A steered drive wheel is turned by a gear bolted between its gearbox and the slewing bearing above. Design that gear.

Datum: the steering axis and the gearbox's top face.
- Gearbox: a 100 mm pilot rises through the gear. Eight M8 threads lie on a 130 mm circle.
- The bearing's inner ring sits 22 mm above the datum, and its screws pass down through the gear.
- Steering pinion: 22 teeth, module 2.5, 20° pressure angle, 24 mm wide, axis 165 mm from the datum axis. A second, equal pinion at the same distance, 144° round from the first, drives an angle encoder.
- Torque at the gear: 240 N m rated, 570 N m peak.
- Motion: ±105° at 70°/s, greased, indoors.
- The angle reading needs low backlash.
- 300 pieces a year.

Centres of 165 mm at module 2.5 make 132 teeth in all, so this gear has 110 and the ratio is 5:1. Swinging ±105° past two pinions 144° apart, it uses nearly its whole rim, so the teeth run all round and are hobbed in one run on its own bore.

At peak the tooth force is 570 N m / 0.1375 m = 4.1 kN. Over 22 mm of face, with a form factor of 0.45, that bends the teeth at about 170 MPa, which C45 takes without hardening. The teeth are thinned by 0.15 mm for running play.

The blank is a plain disc, 22 mm thick, since it also spaces the bearing from the gearbox and is clamped between them. The 100 mm bore centres it on the gearbox pilot, and eight 9 mm holes pass the bearing's screws. Both bore edges are chamfered 1 mm. The finish is blackened, under grease.

The model, in build123d:

```python
"""Ring gear."""

import math
from build123d import *

CLEAR = {3: 3.4, 4: 4.5, 5: 5.5, 6: 6.6, 8: 9, 10: 11, 12: 13.5}
LEAD_IN = 1
CASE_TOP = 272
SLEW_LOW = 294
SLEW_BORE = 100
MODULE = 2.5
BACKLASH = 0.15
RING_TEETH = 110
GEAR_W = SLEW_LOW - CASE_TOP
CENTRE = ((0, 0),)


def sin(angle):
    return math.sin(math.radians(angle))


def cos(angle):
    return math.cos(math.radians(angle))


def tan(angle):
    return math.tan(math.radians(angle))


def circle_of(radius, count, start=0, centre=(0, 0)):
    return [(centre[0] + radius * cos(start + k * 360 / count), centre[1] + radius * sin(start + k * 360 / count)) for k in range(count)]


def level(z=0):
    return Plane.XY.offset(z)


def discs(plane, d, points=CENTRE):
    with BuildSketch(plane) as sketch:
        with Locations(*points):
            Circle(d / 2)
    return sketch.sketch


def gear_outline(plane, teeth):
    """Involute teeth of 20 degrees, one of them on +x."""
    pitch_r = MODULE * teeth / 2
    base_r, root_r, tip_r = pitch_r * cos(20), pitch_r - 1.25 * MODULE, pitch_r + MODULE

    def flank(radius, middle, hand):
        pressure = math.acos(min(base_r / radius, 1))
        half = (math.pi * MODULE / 2 - BACKLASH) / (2 * pitch_r) + tan(20) - math.radians(20) - math.tan(pressure) + pressure
        return circle_of(radius, 1, middle + hand * math.degrees(half))[0]

    radii, edges = (max(base_r, root_r), pitch_r, tip_r), []
    for middle in (k * 360 / teeth for k in range(teeth)):
        for hand in (-1, 1):
            edges.append(Edge.make_three_point_arc(*(flank(r, middle, hand) for r in radii)))
            if base_r > root_r:
                edges.append(Edge.make_line(flank(root_r, middle, hand), flank(base_r, middle, hand)))
        edges.append(Edge.make_line(flank(tip_r, middle, -1), flank(tip_r, middle, 1)))
        edges.append(Edge.make_line(flank(root_r, middle, 1), flank(root_r, middle + 360 / teeth, -1)))
    with BuildSketch(plane) as sketch:
        make_face(edges)
    return sketch.sketch


def drill(plane, d, depth, points=CENTRE):
    """Holes from the plane into the work behind it; a negative depth goes the other way."""
    extrude(discs(plane, d, points), -depth, mode=Mode.SUBTRACT)


SLEW_INNER_HOLES = circle_of(65, 8, 22.5)

with BuildPart() as gear:
    extrude(gear_outline(level(), RING_TEETH), GEAR_W)
    Hole(SLEW_BORE / 2)
    chamfer([e for e in gear.edges().filter_by(GeomType.CIRCLE) if e.is_closed], LEAD_IN)
    drill(level(GEAR_W), CLEAR[8], GEAR_W, SLEW_INNER_HOLES)

result = gear.part
```
